A vertical ram ends in a plate from which a welding robot hangs. Design the plate.

From the ram's axis, with y towards the boom:
- Ram: square tube, 260 mm outside, 244 mm inside, welded to the plate's top.
- Robot's base: flat, four M16 screws on a 200 mm square, 60 mm central opening, two 12 mm pins at x = ±100, y = 40 mm. Nothing may stand out of the mounting face.
- Robot with its tools: 500 kg.
- An M8 earth stud on the top side, outside the tube. Guide rails run down the tube's boom side at x = ±95 mm and stand out to y = 179 mm; the stud must be reachable beyond them.
- At the top of the stroke a plate on the boom's side, which begins at y = 195 mm, has its lower edge 63 mm above the mounting face.
- The mounting face must be square to the rails after welding.

Sixty are needed each year.

Welding pulls a plate out of true, so the mounting face is cut last. The plate is S235, plasma-cut and welded to the tube 30 mm thick, then faced to 25 mm on the finished weldment. The screw and pin holes are drilled from that face. At 25 mm it stays 38 mm below the plate on the boom's side.

The four M16 threads go right through and have 25 mm to hold in. They lie 22 mm inside the tube's wall. Hanging straight, the robot pulls on each with 4.9 kN / 4 = 1.2 kN. Reaching out, it also tilts: with its centre of mass 500 mm off the axis, two of the screws take a further 4.9 kN × 500 / 200 / 2 = 6.1 kN each, so 7.3 kN in all. On a strip of plate 44 mm wide that makes 7300 × 22 / (44 × 25² / 6) = 35 N/mm², against a yield point of 225 N/mm², so the plate hardly bends and has room for the robot's braking too.

The two pin holes are reamed to 12 mm, with a 1 mm lead-in below. They sit 40 mm off the middle, so the robot fits one way only.

In x the plate is 286 mm wide, 13 mm more than the tube on each side for the weld. In y it measures 390 mm and reaches 230 mm towards the boom. The earth thread is there, at x = 100, y = 205 mm, beyond the rails.

The model, in OpenSCAD:

```openscad
// Ram flange. Nothing stands out of its underside, which takes the arm's base.

$fn = 96;
eps = 0.01;

FLANGE = 25;
LEAD_IN = 1;
RAM_FLANGE = [286, 390];
RAM_FLANGE_Y = 35;
RAM_FLANGE_R = 15;
ARM_PATTERN = 200;
ARM_WAY = 60;
ARM_PIN = 12;
ARM_PINS = [[-100, 40], [100, 40]];  // the arm's base fits one way only
RAM_EARTH = [100, 205];

function grid(w, h) = [for (u = [-1, 1], v = [-1, 1]) [u * w / 2, v * h / 2]];

module centred(size, radius) {
    offset(r = radius)
        square([size.x - 2 * radius, size.y - 2 * radius], center = true);
}

module bore(spots, d, depth) {
    for (p = spots)
        translate([p.x, p.y, -eps])
            cylinder(h = depth + 2 * eps, d = d);
}

// Widens the holes at the underside.
module lead_in(spots, d, size = LEAD_IN) {
    for (p = spots)
        translate([p.x, p.y, -eps])
            cylinder(h = size + 2 * eps, r1 = d / 2 + size + eps, r2 = d / 2 - eps);
}

// A reamed through hole, with a lead-in for the pin that finds it.
module pin_hole(spots, d, size, depth) {
    bore(spots, d, depth);
    lead_in(spots, d, size);
}

difference() {
    translate([0, RAM_FLANGE_Y, 0])
        linear_extrude(height = FLANGE)
            centred(RAM_FLANGE, RAM_FLANGE_R);
    bore(grid(ARM_PATTERN, ARM_PATTERN), 16, FLANGE);  // for the arm's base or its adapter
    bore([[0, 0]], ARM_WAY, FLANGE);
    bore([RAM_EARTH], 8, FLANGE);
    pin_hole(ARM_PINS, ARM_PIN, LEAD_IN, FLANGE);
}
```
